A small driven wheel hangs in a welded arm. This part is the arm's side wall away from the belt. It ties together the wheel bearing's ring, a pivot eye and the tube round the motor.

Positions from the axle's axis, x forward and y up:
- Bearing ring, 40 mm across, at 0, 0.
- Pivot eye, 22 mm across, at -64.5, 12. It enters from the inner side, up to a shoulder.
- Motor tube, 52 mm across, at -78.2, -23.5. Its end is level with the wall's outer face. It has a lead slot 12 mm wide, open at that end, at 116 degrees from +x, which must stay free.
- The tube has a 2 mm dowel hole at 5 degrees from +x, 2 mm outward from the wall's inner face.
- Rubber buffers press on the top edge above the axle.

Loads at the axle: 700 N in the wall's plane, 250 N square to it. Under the axle, stay within 44 mm of its axis. Damp cleaning. 200 a year.

The wall is flat and has to be welded to three round parts, so I cut it by laser from 5 mm stainless 304. The seats keep some stock and are milled in one set-up, which fixes their spacing.

I check the 5 mm against the sideways 250 N. Behind the axle, 47 mm from it, the section is 66 mm high: 250 × 47 / 273 mm³ = 43 MPa.

The tube sits in an open cradle of about 159 degrees. Being less than half a turn, it lets the plate go onto the tube sideways, along the dowel. The cradle ends at 93 degrees, short of the lead slot. The eye's seat wraps it by 260 degrees, so the eye cannot leave sideways.

A 1 mm bevel round eye and tube on the outer face takes the weld. Seven blind recesses, 16 mm across and 3 mm deep, save about 33 g. The edge under the axle has a radius of 43 mm. Four 6 mm holes go through.

CAD program (build123d, mm):

```python
"""Near plate."""

from math import acos, asin, atan2, cos, degrees, hypot, pi, radians, sin
from build123d import *

WHEEL_D = 100
AXLE_Z = WHEEL_D / 2
BELT_PITCH = 5
BELT_TEETH = 66
LARGE_TEETH, SMALL_TEETH = 44, 21
LARGE_R, SMALL_R = (BELT_PITCH * teeth / (2 * pi) for teeth in (LARGE_TEETH, SMALL_TEETH))


def belt_length(centres):
    lean = asin((LARGE_R - SMALL_R) / centres)
    return 2 * centres * cos(lean) + pi * (LARGE_R + SMALL_R) + 2 * lean * (LARGE_R - SMALL_R)


CENTRES = 80
for _ in range(12):
    CENTRES += (BELT_TEETH * BELT_PITCH - belt_length(CENTRES)) / 2
PLATE_T = 5
PLATE_R, NOSE_R = 43, 26.5
ARM_TILT = degrees(asin((AXLE_Z - NOSE_R) / CENTRES))
DRIVE_AT = (-CENTRES * cos(radians(ARM_TILT)), NOSE_R - AXLE_Z)
KNEE_AT = (-43, 24.3)
EYE_AT = (-64.5, 12)
EYE_D = 22
HORN_H = 0.8  # the plate's tip above the eye
HORN_AT_EYE, HORN_AT_TUBE, TOE_BACK = 190, 93, 9
PLATE_HOLE_D, PLATE_HOLES = 6, [(-47, -13), (-43.5, -36.5), (3.5, -34.5), (25.5, 7.5)]
WELD_BEVEL = 1  # round eye and tube, on the outer face of the near plate
SEAT_D = 40
TUBE_D = 52
TUBE_DOWEL_SEAT = 1.98
TUBE_DOWEL_TURN, TUBE_DOWEL_AT, TUBE_DOWEL_DEPTH = 5, 2, 6  # from +x, from the plate's inner face, and the depth of its hole
WINDOW_D, WINDOW_CIRCLE, WINDOW_TURNS = 16, 62, (45, 84, 123, 162, 201, 240, 320)  # the recesses that lighten the plate
RECESS_DEPTH = 3  # they are blind, in the plate's inner face
BASE = (Align.CENTER, Align.CENTER, Align.MIN)
TOP = (Align.CENTER, Align.CENTER, Align.MAX)


def polar(radius, angle, centre=(0, 0)):
    return (centre[0] + radius * cos(radians(angle)), centre[1] + radius * sin(radians(angle)))


def plate_outline(round_nose, stock=0):
    """A side plate with the seats of eye and bearing; the near one ends in a cradle for the tube. stock is left in the seats."""
    under = 270 + ARM_TILT - degrees(asin((PLATE_R - NOSE_R) / CENTRES))
    over = degrees(atan2(KNEE_AT[1], KNEE_AT[0]) - acos(PLATE_R / hypot(*KNEE_AT)))
    heel, toe = polar(PLATE_R, under), polar(NOSE_R, under, DRIVE_AT)
    horn = polar(NOSE_R if round_nose else TUBE_D / 2, HORN_AT_TUBE, DRIVE_AT)
    with BuildSketch(mode=Mode.PRIVATE) as outline:
        with BuildLine():
            ThreePointArc(heel, (PLATE_R, 0), polar(PLATE_R, over))
            Polyline(polar(PLATE_R, over), KNEE_AT, (EYE_AT[0], EYE_AT[1] + EYE_D / 2 + HORN_H), EYE_AT, polar(EYE_D / 2, HORN_AT_EYE, EYE_AT), horn)
            if round_nose:
                ThreePointArc(horn, polar(NOSE_R, 180, DRIVE_AT), toe)
                Line(toe, heel)
            else:
                Polyline(horn, DRIVE_AT, polar(TOE_BACK, under + 90, toe), heel)
        make_face()
        with Locations(EYE_AT):
            Circle(EYE_D / 2 - stock, mode=Mode.SUBTRACT)
        if not round_nose:
            with Locations(DRIVE_AT):
                Circle(TUBE_D / 2 - stock, mode=Mode.SUBTRACT)
        Circle(SEAT_D / 2 - stock, mode=Mode.SUBTRACT)
        with Locations(*PLATE_HOLES):
            Circle(PLATE_HOLE_D / 2, mode=Mode.SUBTRACT)
    return outline.sketch


def windows():
    return [polar(WINDOW_CIRCLE / 2, turn) for turn in WINDOW_TURNS]


def tube_dowel_plane():
    """On the near plate's cradle, its z toward the tube's axis."""
    return Pos(*polar(TUBE_D / 2, TUBE_DOWEL_TURN, DRIVE_AT), TUBE_DOWEL_AT) * Rot(0, 0, TUBE_DOWEL_TURN) * Rot(0, -90, 0)


with BuildPart() as plate:
    extrude(plate_outline(round_nose=False), PLATE_T, dir=(0, 0, 1))
    for centre, d in ((EYE_AT, EYE_D), (DRIVE_AT, TUBE_D)):
        with Locations((*centre, PLATE_T)):
            Cone(d / 2 - WELD_BEVEL, d / 2 + WELD_BEVEL, 2 * WELD_BEVEL, align=TOP, mode=Mode.SUBTRACT)
    with Locations(*windows()):
        Cylinder(WINDOW_D / 2, RECESS_DEPTH, align=BASE, mode=Mode.SUBTRACT)
    with Locations(tube_dowel_plane()):
        Hole(TUBE_DOWEL_SEAT / 2, TUBE_DOWEL_DEPTH)

result = plate.part
```
